- The rear cover of a floor robot is a 1.5 mm steel shell, screwed to the frames 368 mm each side of its middle. It must not buckle inward when someone pushes it with 200 N.
- The same part carries a cable distribution box inside the shell.
- Datum: the shell's inner face, its middle, and the floor.
- Free height of shell: from 240 to 462.
- Box: 124 x 44, 0.13 kg, standing at about 250 high; two M4 fixings 138 apart, centred 180 to the left, seen from outside, and 27 in from the shell.
- Battery: its case begins 96 in from the shell; its two handles begin 56 in, from 328 to 352 high.
- Corner lamps: begin 325 each side of the middle.
- The shell is taken off for service with the box on it.
- Quantity: 120 a year.

A shelf standing edge-on to the push is the stiffest use of thin sheet, and the box needs a shelf anyway. So the rib is an angle: 52 of shelf, 25 of flange against the shell, 600 long. It ends 25 short of the lamps and leaves 44 to the battery's case; the handles are 53 higher than its flange.

Over 600 mm the bare shell would give about 69 mm under 200 N. The shelf alone has 1.5 × 52³ / 12 = 17,600 mm⁴ and gives 0.24 mm. Between its ends and the shell's screws 68 mm of bare shell remain on each side, which add about 1 mm: 0.8 by their own bending, reckoned over the whole free height, and 0.2 because the shelf bends more with its supports 736 apart. A push well above the rib is still to be tested.

It is laser-cut from 1.5 mm DC01 with one bend. Steel of the shell's own thickness spot-welds to it without screws showing outside, and both are coated together. Two 4 mm holes take pressed-in studs for the box.

The part in CadQuery (millimetres):

```python
"""Shell rib. An angle behind the shell, drawn with the outside toward +y.

x = 0 is the shell's middle, y = 328.5 its inner face, and z = 0 the shelf's underside, 250 above the floor.
"""

import cadquery as cq

LENGTH = 660
SKIN = 1.5
END = LENGTH / 2
END_IN = END - SKIN
RIB_HALF = 300
RIB_W = 52
RIB_H = 25
UNITS = {  # case, holes in its ears
    "loom hub": dict(size=(124, 44, 20), ears=[(-69, 0), (69, 0)]),
}
SHELL_HUB_X = -180
SHELL_HUB_Y = END_IN - RIB_W + UNITS["loom hub"]["size"][1] / 2 + 3

rib = (
    cq.Workplane("YZ")
    .polyline([
        (END_IN - RIB_W, 0),
        (END_IN, 0),
        (END_IN, RIB_H),
        (END_IN - SKIN, RIB_H),
        (END_IN - SKIN, SKIN),
        (END_IN - RIB_W, SKIN),
    ])
    .close()
    .extrude(RIB_HALF, both=True)
)
# the bend: inside radius SKIN, outside radius 2 * SKIN
rib = rib.edges("|X and >Y and <Z").fillet(2 * SKIN)
rib = rib.edges(cq.selectors.NearestToPointSelector((0, END_IN - SKIN, SKIN))).fillet(SKIN)

holes = (
    cq.Workplane("XY", origin=(-SHELL_HUB_X, SHELL_HUB_Y, 0))
    .pushPoints(UNITS["loom hub"]["ears"])
    .circle(4 / 2)
    .extrude(SKIN)
)
rib = rib.cut(holes)

result = rib
```
